Where a robot's forearm rolls, a torch cable and two thin motor leads share one bore. They must not rub on each other, and the leads must be renewable from the front.

Datum: the joint between roll flange and fork; forward is positive, in mm.
- Bore: 50 across up to -6, then 45 up to 0. The fork's wall has a 45.5 hole from 19 to 27.
- Torch cable: 26 over its ribbed sleeve. It twists as the joint rolls ±150°.
- Two leads of 6 wind round behind -6, and must leave side by side on the right at the front.
- A fixed plate 2 thick, on the wall's front face from 27 to 29, reaches down to 17 above the axis. It must hold this part along and round the axis.
- With this part out, plugs 13 across must pass.
- Dry running. 1,500 a year.

Two cables that twist by different amounts need a smooth wall between them. Acetal slides dry and insulates, and at 1,500 a year turning from tube beats paying for a mould.

The rear is a sleeve, 33 mm outside and 29 inside, which leaves the torch cable 3 mm of play. Round it stays a ring gap of (50 - 33) / 2 = 8.5 mm, in which the 6 mm leads can wind.

The front body is 44.8 mm across, to slide in the two bores that centre it. A groove 13 mm wide takes both leads side by side. Its floor lies 16 mm from the axis, which leaves 1.5 mm of wall, and its rear end flares so that the leads turn into it gently.

A slot 2.5 mm wide on top takes the plate. Its flat floor stops rotation and its sides stop endwise travel. With the plate off, the liner draws out forward.

CAD program (FreeCAD, mm):

```python
"""Roll liner. z runs forward, and the joint between roll flange and fork lies at z = 159; x points right and -y up. The torch cable twists in its bore; the wrist's leads come off its sleeve into a flared groove. The keeper in its slot
holds it along and round the axis, and with that off it draws out forward, so that the leads' plugs pass."""

import math
import FreeCAD as App
import Part
from FreeCAD import Vector

LEAD = 0.5
COVER_T = 2


class ROLL_LINER:
    start, body, keeper, end = 112, 153, 186, 191
    d, sleeve, bore = 45, 33, 29
    groove, floor, slot = 13, 16, 17


def outline(x, corners):
    """A face across the x axis from corners (y, z, radius)."""
    points, edges, ends = [Vector(x, u, v) for u, v, r in corners], [], []
    for k, (u, v, r) in enumerate(corners):
        p = points[k]
        a = (points[k - 1] - p).normalize()
        b = (points[(k + 1) % len(points)] - p).normalize()
        half = a.getAngle(b) / 2
        ends.append((p + a * (r / math.tan(half)), p + (a + b).normalize() * (r / math.sin(half) - r), p + b * (r / math.tan(half))))
    for k, (start, middle, end) in enumerate(ends):
        edges.append(Part.LineSegment(ends[k - 1][2], start).toShape())
        edges.append(Part.Arc(start, middle, end).toShape())
    return Part.Face(Part.Wire(edges))


n, slot = ROLL_LINER, COVER_T + 0.5

# turned body, with a lead-in on each edge that stands out
r_sleeve, r_flange, r_bore = n.sleeve / 2, (n.d - 0.2) / 2, n.bore / 2
profile = [
    (r_sleeve - LEAD, n.start),
    (r_sleeve, n.start + LEAD),
    (r_sleeve, n.body),
    (r_flange - LEAD, n.body),
    (r_flange, n.body + LEAD),
    (r_flange, n.end - LEAD),
    (r_flange - LEAD, n.end),
    (r_bore + LEAD, n.end),
    (r_bore, n.end - LEAD),
    (r_bore, n.start + LEAD),
    (r_bore + LEAD, n.start),
]
points = [Vector(r, 0, z) for r, z in profile]
liner = Part.Face(Part.makePolygon(points + points[:1])).revolve(Vector(0, 0, 0), Vector(0, 0, 1), 360)

# groove of the leads
flare = [(n.groove / 2 + 13, n.body - 11, 4), (n.groove / 2, n.body + 12, 25), (n.groove / 2, n.end + 8, 4)]
groove = outline(n.floor, flare + [(-u, v, r) for u, v, r in flare[::-1]])
liner = liner.cut(groove.extrude(Vector(n.d / 2 + 1 - n.floor, 0, 0)))

# slot of the keeper, open at both ends
rise = n.d / 2 + 1 - n.slot
corner = Vector(-19, 0.2 - n.slot - rise, n.keeper + COVER_T / 2 - slot / 2)
liner = liner.cut(Part.makeBox(38, rise, slot, corner))

result = liner
Part.show(result)
```
